- Fixed half of a drone nacelle's equipment bay, on the side toward the wing. It also takes in the bay's cooling air.
- The bay is 280 mm high and 132 mm in diameter; heights are from its lower edge.
- Bulkhead rims of 64.5 mm radius at both ends accept 2.9 mm tapping screws 20° from the split line, at heights 10 and 270.
- Wing tubes enter at 38° above horizontal: 30 mm at height 115 and 16 mm at height 26. Three 5 mm leads pass between them. The tubes end in sockets 34 and 20 mm across, which are on the nacelle before this half and reach out through its wall.
- An outrigger's three M4 screws pass through to a mount inside: one 70° from the outboard split line at height 225, two at 16°, 11 mm above and below that.
- The outrigger's load goes into the inner mount.
- Ten a year.

The wing's tubes and leads arrive close together, so one long opening serves them all. It is cut along the tubes' own 38° direction, with 2.5 mm round each tube, which leaves 0.5 mm round its socket at the tightest, and widens to 40 mm where the leads pass. The shell can then slide on along that direction, and the wing hides the hole but for a sliver on either side, at most 0.5 mm wide and about 10 mm high.

The rest is a half-tube with a 1.2 mm wall, sintered in PA12 and painted. It is 0.2 mm short at each edge, as its neighbours are, so the seams are 0.4 mm wide. Sintering can leave it 0.8 mm too long, which would close the seams at both ends, so the ends are sanded where they bind. The holes for the rim screws, 260 mm apart, can then be 0.8 mm out as well, and their play takes up only 0.5 mm, so a hole is filed longer where its screw does not enter.

Air enters through a triangular opening about 30 mm wide and 88 mm high, 20° round from the outboard split line, clear of the wing. Its corners are rounded. The outrigger's screws pass through 5 mm holes, loose enough that the thin wall takes none of their side load.

The model, in FreeCAD:

```python
"""Right shell. The half toward the wing, with the bay's air inlet.

z is measured from the ground, and the bay's lower edge is at z = 280. The wing lies toward -y, and +x is outboard.
"""

import FreeCAD as App
import Part
from FreeCAD import Vector
from math import cos, radians, sin

ARM_Y = 1000
M3_HOLE = 3.4
SPAR_Z, SPAR_SWEEP, SPAR_GAP, CONDUIT_GAP = 1125, 38, 70, 39
MAIN_D = 30
REAR_D = 16
CONDUIT_D = 25
NACELLE_R, WALL, SEAM = 66, 1.2, 0.2
FOOT_TOP = 280
HEAD_Z = 560
SPINE_Y = -27
BAY_SCREW = 10
BAY_ANGLE = 20
BAND_Z = 505
BAND_SCREWS = [(-70, 0), (-16, -11), (-16, 11)]
SPAR_WAY = Vector(0, cos(radians(SPAR_SWEEP)), -sin(radians(SPAR_SWEEP)))
SPAR_LONG = (ARM_Y + SPINE_Y) / SPAR_WAY.y  # along a wing tube, from the aircraft's middle to the upright tube inside the nacelle


def polar(r, angle):
    return r * cos(radians(angle)), r * sin(radians(angle))


def radial(r, angle, z):
    """A place on a round wall, with its way outward."""
    return Vector(*polar(r, angle), z), Vector(*polar(1, angle), 0)


def rounds(places, d, start, end):
    """Cylinders from start to end along each place's way."""
    return [Part.makeCylinder(d / 2, end - start, at + way * start, way) for at, way in places]


SHELL_ANGLES = (-BAY_ANGLE, 180 + BAY_ANGLE)
BAY_SCREW_Z = (FOOT_TOP + BAY_SCREW, HEAD_Z - BAY_SCREW)


def half_shell(side, angles):
    """Half of the bay's round wall, with the holes for the screws into the rims."""
    base = Vector(0, 0, FOOT_TOP + SEAM)
    height = HEAD_Z - FOOT_TOP - 2 * SEAM
    wall = Part.makeCylinder(NACELLE_R, height, base).cut(Part.makeCylinder(NACELLE_R - WALL, height, base))
    half = Part.makeBox(140, 70 - SEAM, HEAD_Z, Vector(-70, min(side * SEAM, side * 70), 0))
    screws = rounds([radial(NACELLE_R, angle, z) for angle in angles for z in BAY_SCREW_Z], M3_HOLE, -3, 1)
    return wall.common(half).cut(screws)


shell = half_shell(-1, SHELL_ANGLES)
shell = shell.cut(rounds([radial(NACELLE_R, angle, BAND_Z + up) for angle, up in BAND_SCREWS], 5, -3, 1))

# one opening for the wing's tubes, in their sockets, and its leads
main, rear, lead = MAIN_D / 2 + 2.5, REAR_D / 2 + 2.5, CONDUIT_D / 2 + 1
half = [(main, main), (20, lead - CONDUIT_GAP), (20, -lead - CONDUIT_GAP), (rear, -SPAR_GAP - rear)]
outline = half[::-1] + [(-x, y) for x, y in half]
across = Vector(-1, 0, 0)
upward = SPAR_WAY.cross(across)
points = [Vector(0, -ARM_Y, SPAR_Z) + across * x + upward * y for x, y in outline]
opening = Part.Face(Part.makePolygon(points + points[:1])).extrude(SPAR_WAY * (SPAR_LONG + SPAR_GAP))
shell = shell.cut(opening)

# the air inlet, drawn toward +x and then turned to its angle
points = [Vector(0, -16, 322), Vector(0, 15, 322), Vector(0, 15, 425)]
duct = Part.Face(Part.makePolygon(points + points[:1])).extrude(Vector(NACELLE_R + 1, 0, 0))
duct = duct.makeFillet(2.5, [e for e in duct.Edges if e.BoundBox.XLength > 1])
duct = duct.rotated(Vector(0, 0, 0), Vector(0, 0, 1), -BAY_ANGLE)
shell = shell.cut(duct)

result = shell
Part.show(result)
```
